In each flank of a small crawler a row of equal gears joins the front axle to the rear one, and this gear sits on the axle at either end of the row. It meshes at 58 mm centre distance with an idler of module 1, 58 teeth and 20° pressure angle, whose teeth lie from 46.5 to 52.5 from the crawler's middle plane. The axle is 12 mm with a key 4 wide. The inner rings of two ball bearings face the gear at 45 and 54.5 and must be held apart. The gear case has 30.6 mm radius round the axle. Torque peaks at 8 N m, in both directions, in grease and dry gas. Mass counts, since one person carries the machine. The yearly number is 1,200.

Equal axle speeds at 58 mm centres call for 58 teeth of module 1, 6 mm wide to match the idler. At 8 N m the teeth carry 8 / 0.029 = 276 N and bend at about 276 / (6 × 0.42) = 110 MPa. 42CrMo4, hobbed, hardened and ground, takes that with a wide margin and resists wear.

The tips reach 30 mm radius, 0.6 inside the case. The teeth are cut 0.08 thinner for backlash.

An 18 mm hub runs from 45 to 54.5 and spaces the two bearing rings, which saves a separate sleeve. Its 12.03 bore slides on the axle, and a keyway passes right through.

Six windows between 11 and 24.5 mm radius remove about 55 g. The spokes left between them are 3.5 wide. The rim under the teeth is 3.25 thick, more than the 2.25 tooth depth, so it backs the teeth well.

CAD program (build123d, mm):

```python
"""Axle gear."""

import math
from functools import cache
from build123d import *

RIGHT, LEFT = -1, 1
SIDES = (RIGHT, LEFT)
Z = Vector(0, 0, 1)
BASE = (Align.CENTER, Align.CENTER, Align.MIN)
WINDOW_CORNER = 3
GEAR_M = 1
GEAR_Z = 58
GEAR_Y = (46.5, 52.5)
GEAR_FLOOR_Y = 45
BACKLASH = 0.08
GEAR_SPOKES, GEAR_SPOKE_W, GEAR_WINDOW_R, GEAR_BORE = 6, 3.5, (11, 24.5), 12.03
BOSS_Y = 53.5
AXLE_D = 12
AXLE_BEARING = (12, 24, 6)
BEARING_Y = (GEAR_FLOOR_Y - AXLE_BEARING[2], BOSS_Y + 1)
KEY = (4, 8)
KEYWAY_CORNER = 0.5


def spun(profile):
    """A solid of revolution about Z through (radius, z) points."""
    return Solid.revolve(Face(Wire.make_polygon([(r, 0, z) for r, z in profile])), 360, Axis.Z)


def sink(points, way, profile):
    with Locations(*[Plane(origin=p, z_dir=way).location for p in points]):
        add(spun([(0, 0), *profile, *([(0, profile[-1][1])] if profile[-1][0] else [])]), mode=Mode.SUBTRACT)


def bore(points, way, *steps, lead=0):
    """Flat-bottomed holes of (diameter, depth) steps, with a lead-in at the mouth."""
    profile, top = [(steps[0][0] / 2 + lead, 0)] if lead else [], lead
    for d, depth in steps:
        profile, top = profile + [(d / 2, top), (d / 2, depth)], depth
    sink(points, way, profile)


def pocket(outline, plane, depth):
    extrude(plane * outline, amount=depth, dir=plane.z_dir, mode=Mode.SUBTRACT)


def half_tooth(module, teeth, radius, backlash):
    """Half the angle that a 20 degree involute tooth covers at a radius."""
    pitch, pressure = module * teeth / 2, math.radians(20)
    at = math.acos(min(1, pitch * math.cos(pressure) / radius))
    return (math.pi * module / 2 - backlash) / (2 * pitch) + math.tan(pressure) - pressure - math.tan(at) + at


@cache
def spur_outline(module, teeth):
    pitch = module * teeth / 2
    root, tip = pitch - 1.25 * module, pitch + module
    start = max(root, pitch * math.cos(math.radians(20)))

    def at(k, side, radius):
        angle = 2 * math.pi * k / teeth + side * half_tooth(module, teeth, radius, BACKLASH)
        return radius * math.cos(angle), radius * math.sin(angle)

    edges = []
    for k in range(teeth):
        for side in SIDES:
            edges.append(Edge.make_three_point_arc(at(k, side, start), at(k, side, pitch), at(k, side, tip)))
            if start > root:
                edges.append(Edge.make_line(at(k, side, root), at(k, side, start)))
        edges += [Edge.make_line(at(k, -1, tip), at(k, 1, tip)), Edge.make_line(at(k, 1, root), at(k + 1, -1, root))]
    return Face(Wire(edges))


KEYWAY_R = AXLE_D / 2 + 1.8


def keyway(radius=KEYWAY_R, width=KEY[0], corner=KEYWAY_CORNER):
    with BuildSketch() as way:
        Rectangle(radius, width, align=(Align.MIN, Align.CENTER))
        fillet(way.vertices().group_by(Axis.X)[-1], corner)
    return way.sketch


@cache
def gear_windows():
    with BuildSketch() as windows:
        Circle(GEAR_WINDOW_R[1])
        Circle(GEAR_WINDOW_R[0], mode=Mode.SUBTRACT)
        with PolarLocations(sum(GEAR_WINDOW_R) / 2, GEAR_SPOKES):
            Rectangle(GEAR_WINDOW_R[1], GEAR_SPOKE_W, mode=Mode.SUBTRACT)
        fillet(windows.vertices(), WINDOW_CORNER)
    return windows.sketch


with BuildPart() as gear:
    extrude(Plane.XY.offset(GEAR_Y[0]) * spur_outline(GEAR_M, GEAR_Z), amount=GEAR_Y[1] - GEAR_Y[0], dir=Z)
    with Locations((0, 0, GEAR_FLOOR_Y)):
        Cylinder(9, BEARING_Y[1] - GEAR_FLOOR_Y, align=BASE)  # spaces the two inner rings
    bore([(0, 0, BEARING_Y[1])], -Z, (GEAR_BORE, BEARING_Y[1] - GEAR_FLOOR_Y), lead=0.3)
    pocket(gear_windows(), Plane.XY, BOSS_Y)
    pocket(keyway(), Plane.XY, BEARING_Y[1])

result = gear.part
```
